Two arms carry the front idler of a rubber track, one at each end of its shaft, and slide with it as the belt is tensioned. Take the idler's centre as datum. The shaft ends are 158 mm apart and have M16 threads. A cross plate, 10 mm thick, joins the arms with its rear face 210 mm behind the datum, from 15 mm below to 70 mm above it; the tensioner pushes there, 35 mm above the datum. The track's side walls stand 180 mm apart. Each has a level slot, 24.6 mm high, in which the head of the shaft's M16 cap screw slides, from 40 mm behind the datum to 20 mm ahead of it. A roller behind the idler rises to 30 mm below the datum and lies in the arm's plane. The belt loads each arm with up to 10.8 kN. Mud gets everywhere, and 80 are needed a year.

Between shaft end and side wall there are 11 mm, so the arm is 10 mm thick and slides with 1 mm to spare. S355 plate, laser-cut, does the job without machining.

The arm tapers from 102 mm high at the cross plate to a 25 mm radius round the shaft. The tall end takes the bending, since the tensioner pushes above the shaft. Its mid-height lies 26 mm above the shaft's centre: 10.8 kN × 26 mm over 10 × 102² / 6 gives 16.2 MPa. The thrust itself, over 10 × 102 mm², adds 10.6 MPa, so the tall end bears 27 MPa in all. At the shaft, (50 − 17.5) × 10 mm² remains beside the hole, and 10.8 kN gives 33 MPa.

The lower edge stays 25 mm below the idler's centre all along. It therefore clears the roller by 5 mm wherever the yoke slides. The plate reaches 8 mm behind the cross plate, 10 mm below it and 7 mm above, which leaves room for a weld all round. A 17.5 mm hole takes the M16 screw, whose 24 mm head runs in the wall's slot.

The model, in FreeCAD:

```python
"""Yoke arm, drawn from the side: x runs forward and y up, and the idler's centre is at (875, 225)."""

import math
import FreeCAD as App
import Part
from FreeCAD import Vector

WHEEL_X = 875
WHEEL_Z = 225
TENSION_Z = 260
YOKE_X = 665
YOKE_T = 10
CLEAR = {3: 3.4, 4: 4.5, 5: 5.5, 6: 6.6, 8: 9, 10: 11, 12: 13.5, 16: 17.5}


def polar(radius, angle, about=(0, 0)):
    return Vector(about[0] + radius * math.cos(math.radians(angle)), about[1] + radius * math.sin(math.radians(angle)), 0)


def outline(*nodes):
    """An outline drawn anticlockwise through corners (x, y) and round lobes (x, y, radius); a negative radius is a hollow."""
    nodes = [(*n, 0)[:3] for n in nodes]
    following = nodes[1:] + nodes[:1]
    runs = []
    for (x0, y0, r0), (x1, y1, r1) in zip(nodes, following):
        out = math.degrees(math.atan2(y1 - y0, x1 - x0) - math.asin((r1 - r0) / math.hypot(x1 - x0, y1 - y0))) - 90
        runs.append((out, polar(r0, out, (x0, y0)), polar(r1, out, (x1, y1))))
    edges = []
    for (a, start, end), (b, on, _), (x, y, r) in zip(runs, runs[1:] + runs[:1], following):
        edges.append(Part.LineSegment(start, end).toShape())
        if end.distanceToPoint(on) > 1e-6:
            turn = (b - a) % 360 if r > 0 else -((a - b) % 360)
            edges.append(Part.Arc(end, polar(r, a + turn / 2, (x, y)), on).toShape())
    return Part.Face(Part.Wire(edges))


arm = outline((YOKE_X - 8, WHEEL_Z - 25), (WHEEL_X, WHEEL_Z, 25), (YOKE_X + 40, TENSION_Z + 42), (YOKE_X - 8, TENSION_Z + 42))
arm = arm.extrude(Vector(0, 0, YOKE_T))
arm = arm.cut(Part.makeCylinder(CLEAR[16] / 2, YOKE_T + 2, Vector(WHEEL_X, WHEEL_Z, -1)))

result = arm
Part.show(result)
```
